We need a floor for the buffer channel in a robot's waist. A steel shoe and ten polyurethane buffers slide on it, greased, whenever the waist overruns its range.

Underneath is the waist reducer's flange, 138 across, with a 113 boss in the middle. Its bolt holes, on a 125 circle, have 10.5 mm counterbores that would catch the sliding parts. On top sits the steel ring that forms the channel's outer wall and roof: 147 outside, 114 inside. Four M6 screws on the same 125 circle, at 135, 165, 195 and 225° from the channel's middle, clamp ring, floor and reducer to the base. The shoe runs between radius 57 and 70.3. The ring must sit level all the way round. One per robot, 600 robots a year.

A thin, flat washer does this job: 1.5 mm stainless 304, laser-cut. It bridges the 10.5 mm counterbores, so shoe and buffers slide over an unbroken face, and bare stainless needs no coating that they could rub off.

It is a full ring although the sliding parts use only part of the circle. An arc would leave the channel ring unsupported on one side, and it would tilt when clamped. The outside matches that ring at 147, and the 114 bore clears the 113 boss by 0.5 mm all round.

Four 6.6 mm holes pass the M6 screws, which hold the liner without fixings of its own. Tumbling removes the laser's burr, which would otherwise scrape the shoe and cut the buffers.

The part in CadQuery (millimetres):

```python
"""Stop liner."""

import math
import cadquery as cq


def polar(r, angle, at=(0, 0)):
    return at[0] + r * math.cos(math.radians(angle)), at[1] + r * math.sin(math.radians(angle))


WAIST_RADIUS = 62.5
CRADLE_BORE, CRADLE_D, LINER = 114, 147, 1.5
CRADLE_SCREWS = tuple(polar(WAIST_RADIUS, angle) for angle in (135, 165, 195, 225))
outer = CRADLE_D
inner = CRADLE_BORE
thickness = LINER
hole = 6.6
places = CRADLE_SCREWS

result = (
    cq.Workplane("XY")
    .circle(outer / 2)
    .circle(inner / 2)
    .pushPoints(places)
    .circle(hole / 2)
    .extrude(thickness)
)
```
